A popcorn pot is shaken over the fire, and this piece keeps its lid down. Distances are from the latch's pivot on the lid, with the lid shut.

- Pivot: two bores of 2.4 mm, each 5 mm long, with 12 mm between them. They are open curls, not to be taken apart.
- Catch on the pot: a round bead 4.8 mm across and 16 mm wide, centred 13.4 mm outward and 18.0 mm down. The neck that carries it runs down and inward at 25° to the vertical; its outer face is 1.2 mm inward of the bead's centre.
- The handle's two rods pass below, their tops 34 mm down at 52 mm out, with 29 mm between them.
- One gloved finger shuts and frees it with at most 20 N.
- It must not shake loose: the lid weighs 0.25 kg, shaken at 3 g.
- It stays up when lifted.
- Heat, grease, washing; 20,000 a year.

If the piece is its own spring, nothing else is needed, so it is one loop of 1.8 mm stainless 301 spring wire, bent on a CNC machine and blackened. All bends are 3.6 mm in radius, two wire diameters.

The ends turn outward, to 21 mm across in place. The legs are squeezed to spring them into the bores, and their bends press on the bores' mouths. Legs bent only to their shape in place are too weak to keep the latch up: each is squeezed 0.2 mm and presses with about 0.15 N, which in greasy bores gives some 0.1 N·mm of friction, while the latch's own weight turns it with up to 1.2 N·mm. So the legs are bent to stand 6 mm further out on each side at the pivot, 33 mm across the free ends, and the model shows them free. Sprung in, they come back to 21 mm and press with about 4 N each, which in greasy bores gives some 2.5 N·mm of friction, twice what the weight can turn. The spread shrinks toward the finger end as the legs' own bending does, so the noses come back to their place on the bead, and the free ends lean a little, to lie straight in the bores.

Each leg steps out and back to form a nose. The noses overlap the bead by 1.5 mm at dead centre, pass it, and stop on the neck still overlapping it by 0.9 mm. A pull on the lid then draws them further in. Hold-down is estimated at 17 N, against 7 N from shaking.

The finger end is 52 mm out from the pivot when shut, for leverage, and stops about 2 mm above the rods. Shutting is estimated at 6 N oiled and 18 N dry, which is close to the limit and needs a test.

The model, in CadQuery:

```python
"""Latch. Spring wire; the bends at its ends press into the knuckles' mouths and hold it where it is put.

The origin is the middle of the pivot, x points outward and z up. The latch is drawn free, with its legs spread, and turned 4.2 degrees up from shut.
"""

import math

import cadquery as cq

LATCH_WIRE = 1.8  # light enough for one finger
LATCH_BEND = 2 * LATCH_WIRE  # the least that spring wire takes
LATCH_W, LATCH_ROOT_W, LATCH_ENDS = 11, 8, 21  # in place
LATCH_LEG = [(18, 1), (26, -16), (11.5, -20.5), (14, -30), (45, -25), (54, -27.5)]  # corners, from the pivot
LATCH_SPREAD = [6, 6, 4.1, 1.7, 2.5, 1.7, 0.2, 0]  # how much further out each corner of a free leg stands, from its end in the bore
END_LEAN_X, END_LEAN_Z = 0.7, -0.6  # of a free end's tip; sprung in, the end lies straight in its bore


def latch_corners():
    leg = [(END_LEAN_X, LATCH_ENDS / 2, END_LEAN_Z), (0, LATCH_ROOT_W / 2, 0), *[(x, LATCH_W / 2, z) for x, z in LATCH_LEG]]
    leg = [(x, y + spread, z) for (x, y, z), spread in zip(leg, LATCH_SPREAD)]
    return [cq.Vector(x, -y, z) for x, y, z in leg] + [cq.Vector(*p) for p in reversed(leg)]


def bent_wire(corners, radius):
    """Straight runs between the corners, joined by tangent arcs."""
    edges = []
    start = corners[0]
    for before, corner, after in zip(corners, corners[1:], corners[2:]):
        back = (before - corner).normalized()
        ahead = (after - corner).normalized()
        trim = radius / math.tan(back.getAngle(ahead) / 2)
        bend_start, bend_end = corner + back * trim, corner + ahead * trim
        edges.append(cq.Edge.makeLine(start, bend_start))
        edges.append(cq.Edge.makeTangentArc(bend_start, back * -1, bend_end))
        start = bend_end
    edges.append(cq.Edge.makeLine(start, corners[-1]))
    return cq.Wire.assembleEdges(edges)


corners = latch_corners()
path = bent_wire(corners, LATCH_BEND)
wire_end = cq.Plane(corners[0], cq.Vector(0, 0, 1), corners[1] - corners[0])
latch = cq.Workplane(wire_end).circle(LATCH_WIRE / 2).sweep(path)

result = latch
```
